A drum of welding wire stands on the steel deck of a moving portal and must not slide. Please design what keeps it in place.

The drum is 520 mm across at the foot and 1130 mm high, and weighs 265 kg full. It is lowered in by crane and changed often. The deck is 8 mm steel plate. Measured from the drum's centre, the deck's nearest edge is 290 mm away and the nearest cabinet corner 295 mm.

The portal runs at 0.5 m/s and brakes at 2.1 m/s². If it runs into its buffers, the peak is about 7 m/s². Expect dust and spatter. 24 a year.

Sliding comes first. At the buffers the drum pushes with 265 × 7 = 1.9 kN, more than friction on painted steel will hold, so it needs a solid edge all round.

Tipping needs no tall cage. To fall over, the drum's centre must rise from 565 to √(565² + 260²) = 622 mm, which takes 0.56 J per kilogram. At 0.5 m/s it has only 0.125 J per kilogram.

A low ring is therefore enough: 15 mm S355 plate, laser-cut and welded to the deck. Its bore of 522 mm leaves 1 mm round the drum, so the drum can't gather speed before it touches. The outside is 570 mm, which keeps the ring 5 mm inside the deck's edge and gives a 24 mm wide section. The edges of the outline are broken 0.3 mm for the paint.

The bore's upper edge has a 5 mm chamfer at 45°, cut with a bevelling machine before the ring is welded on. With a square edge, a drum on the crane would have to meet the bore within 1 mm or land on the ring. The chamfer opens the mouth to 532 mm, so the drum may come down 6 mm off centre and still slide in, and it leaves 10 mm of upright edge to hold the drum.

The model, in build123d:

```python
"""Drum ring."""

from build123d import *

GROUND = 0.5  # break_rim counts only faces higher than twice this as walls
EDGE_BREAK = 0.3  # edges are broken by hand before coating; it is drawn on the outline only
DRUM_D = 520
RING_T = 15
LEAD_IN = 5  # chamfer of the bore's upper edge, which guides the drum in from the crane


def break_rim(part, roots=()):
    """Breaks both edges of a plate's outline, but not the roots of its steps."""
    cut = [e for wall in part.faces() if wall.bounding_box().size.Z > 2 * GROUND for e in wall.edges()]
    chamfer([e for face in part.faces().filter_by(Plane.XY) for e in face.outer_wire().edges() if e in cut and e not in roots], EDGE_BREAK)


def spin(points, mode=Mode.ADD):
    """A ring or shaft about z, from its corners: (radius, z), or (radius, z, fillet)."""
    with BuildSketch(Plane.XZ) as sketch:
        with BuildLine():
            Polyline(*[point[:2] for point in points], close=True)
        make_face()
        for r, z, edge in (point for point in points if len(point) > 2):
            fillet(sketch.vertices().sort_by_distance((r, z))[0], edge)
    revolve(sketch.sketch, Axis.Z, mode=mode)


def annulus(outer, inner, z0, z1, mode=Mode.ADD):
    spin([(inner / 2, z0), (outer / 2, z0), (outer / 2, z1), (inner / 2, z1)], mode)


with BuildPart() as part:
    annulus(DRUM_D + 50, DRUM_D + 2, 0, RING_T)
    break_rim(part)
    chamfer(part.faces().sort_by(Axis.Z)[-1].inner_wires()[0].edges(), LEAD_IN)

result = part.part
```
